Beside the open sonar bay, an underwater vehicle's bow has rounded shoulders that need a removable skin. The same shape occurs port above and starboard below, so eight are used a year. Outboard of the centreline, the space runs from a deck skin ending at 479.5 mm to a side plate at 731. Lengthwise, the skin meets a neighbour at y 1620 and lies flat, 305 mm from the hull's axis, up to y 1800. From there the outside line turns in 32° on a 660 mm radius, runs 30 straight, turns 46° on 190 and runs 34 straight. Formers 12.7 mm thick stand at 505 and 700, and a tappable aluminium frame lies under the flat. At 3 m/s this surface faces 4.6 kPa of water pressure.

Since the bow's shoulder bends about one axis only, a rolled strip covers it. I cut it flat by laser from 3.04 mm 5052-H32 and roll it against the formers. Between these, 195 mm apart, 4.6 kPa gives about 14 MPa in bending, so no stiffener is needed.

The strip is 248 mm wide. It leaves 2 mm to the deck skin and 1.5 mm to the side plate, and starts 1 mm ahead of the seam. It keeps 179 mm of flat before the curve, which lies on the frame and lines the rolled part up with the deck.

Six M5 button screws hold it: two in the flat and two on each former. The last pair sits on the short straight at the tip, where a screw head seats squarely. Because the screw pattern is the same above and below, the piece turned over fits the diagonally opposite corner.

CAD program (FreeCAD, mm):

```python
"""Left bow fairing, as it lies port above.

x runs forward from the brief's y 1800, y up from the hull's axis, z to starboard from the centreline.
along() calls the first two u and z.
"""

import math

import FreeCAD as App
import Part
from FreeCAD import Vector

SKIN = 3.04
RIB = 9.53
CLEAR = {3: 3.4, 4: 4.5, 5: 5.5, 6: 6.6, 8: 9, 10: 11, 12: 13.5, 16: 17.5}  # ISO 273 medium
HALF_H = 305
BOW_Y = 1800
SKIN_RUN = ((660, 32), (30, 0), (190, 46), (34, 0))  # round an end: (radius, angle) or (length, 0)
PANEL_X = 729.5
SEAM = 2
SEAM_BOW = 1620
BOW_FORMERS = (505, 700)
BAY_X = 470


def seat(origin, way):
    """A place on a face, its z pointing out of the work."""
    return App.Placement(Vector(*origin), App.Rotation(Vector(0, 0, 1), Vector(*way)))


def drilled(shape, places, diameter, depth, above=0):
    drill = Part.makeCylinder(diameter / 2, depth + above, Vector(0, 0, -depth))
    return shape.cut([drill.transformed(at.toMatrix()) for at in places])


def along(run, height, distance, depth=0):
    """(u, z, angle) at that distance along a run of arcs and straights that leaves a flat at that height, depth under its surface."""
    u, z, turn = 0, height, 0
    for size, angle in run:
        length = min(distance, size * math.radians(angle) if angle else size)
        if angle:
            end = turn + length / size
            u, z, turn = u + size * (math.sin(end) - math.sin(turn)), z + size * (math.cos(end) - math.cos(turn)), end
        else:
            u, z = u + length * math.cos(turn), z - length * math.sin(turn)
        distance -= length
    return u - depth * math.sin(turn), z - depth * math.cos(turn), turn


def knots(run):
    marks = [0]
    for size, angle in run:
        marks.append(marks[-1] + (size * math.radians(angle) if angle else size))
    return marks


def run_edges(run, height, depth):
    marks = knots(run)
    spans = [[Vector(*along(run, height, s, depth)[:2], 0) for s in (a, (a + b) / 2, b)] for a, b in zip(marks, marks[1:])]
    return [Part.Arc(*span).toShape() if angle else Part.makeLine(span[0], span[2]) for span, (_, angle) in zip(spans, run)]


def sheet_section(run, height, flat, gauge=SKIN):
    """A rolled panel in section, with that much flat before the run."""
    outer, inner = run_edges(run, height, 0), run_edges(run, height, gauge)
    land = [Vector(0, height, 0), Vector(-flat, height, 0), Vector(-flat, height - gauge, 0), Vector(0, height - gauge, 0)]
    end = Part.makeLine(inner[-1].Vertexes[-1].Point, outer[-1].Vertexes[-1].Point)
    return Part.Face(Part.Wire([*[Part.makeLine(a, b) for a, b in zip(land, land[1:])], *inner, end, *reversed(outer)]))


MARKS = knots(SKIN_RUN)
LANDS = ((MARKS[1] + MARKS[2]) / 2, (MARKS[3] + MARKS[4]) / 2)
FORMER_SCREWS = (200, 300, LANDS[1])  # along the skin


def skin_seat(distance, across):
    u, z, turn = along(SKIN_RUN, HALF_H, distance)
    return seat((u, z, across), (math.sin(turn), math.cos(turn), 0))


BOW_FLAT_SCREWS = [(706, 1650), (600, 1779)]


def bow_fairing_screws(side):
    return [skin_seat(s, side * x) for x in BOW_FORMERS for s in FORMER_SCREWS[1:]] + [seat((y - BOW_Y, HALF_H, side * x), (0, 1, 0)) for x, y in BOW_FLAT_SCREWS]


side = -1

inner = BAY_X + RIB + SEAM
section = sheet_section(SKIN_RUN, HALF_H, BOW_Y - SEAM_BOW - 1).translated(Vector(0, 0, side * inner))
fairing = section.extrude(Vector(0, 0, side * (PANEL_X - inner)))
fairing = drilled(fairing, bow_fairing_screws(side), CLEAR[5], SKIN + 1, 1)

result = fairing
Part.show(result)
```
